A drone's 16 litre spray tank, rotationally moulded in HDPE, ends at the bottom in a plain spout 32 mm across, closed by a flat 3 mm wall with an 18 mm hole. Design the threaded end that is fixed to it for good, so that the hose outlet can be undone by hand: a union nut, M32 x 2 with 9 mm of thread, pulls a flange and a flat rubber seal (29.4 mm outside, 18 mm inside) up against it. A strainer thimble 12 mm in diameter and 36 mm long stands up through the opening from the outlet. Pressure is only the depth of liquid, but farm chemicals must not seep out; 100 a year.

A rotationally moulded wall is too uneven to carry a sealing thread, so the thread belongs on a machined piece. I turn it from HDPE bar, because the same plastic as the tank can be spin-welded to it without glue or a second seal.

The stub is 32 mm outside, like the spout, and 16 mm long. The first 13 mm are threaded, which gives the nut its full 9 mm, and the last 3 mm by the weld stay plain. A 17.9 mm pilot, 3 mm long, sits in the tank's hole and centres the stub while it spins.

The bore is 14 mm. That leaves the pilot a 2 mm wall and the thimble 1 mm of room all round. The thread starts with a 1.3 mm chamfer, and the flat face left inside it is 29.4 mm across, so the seal bears right out to its edge.

The model, in build123d:

```python
"""Spout stub, drawn upside down: the sealing face is on top at z = 0, and the pilot, which points up into the tank, is at the bottom."""

from build123d import *

TANK_WALL = 3
SPOUT_D = 32
SPOUT_HOLE = 18
STUB_L = 16
STUB_PILOT_WALL = 2


def rod(d, z0, z1, at=(0, 0), on=Plane.XY):
    """A round feature from z0 to z1, square to a plane."""
    return Solid.make_cylinder(d / 2, abs(z1 - z0), Plane(on.from_local_coords((*at, min(z0, z1))), on.x_dir, on.z_dir))


def rims(part, radius, z=None):
    """The circular edges of that radius, at that height."""
    return [e for e in part.edges().filter_by(GeomType.CIRCLE)
            if abs(e.radius - radius) < 1e-3 and (z is None or abs(e.arc_center.Z - z) < 1e-3)]


d = SPOUT_D
hole = SPOUT_HOLE

with BuildPart() as stub:
    add([rod(d, -STUB_L, 0), rod(hole - 0.1, -STUB_L - TANK_WALL, 0)])
    chamfer(rims(stub, d / 2, 0), 1.3)
    Hole(hole / 2 - STUB_PILOT_WALL)

result = stub.part
```
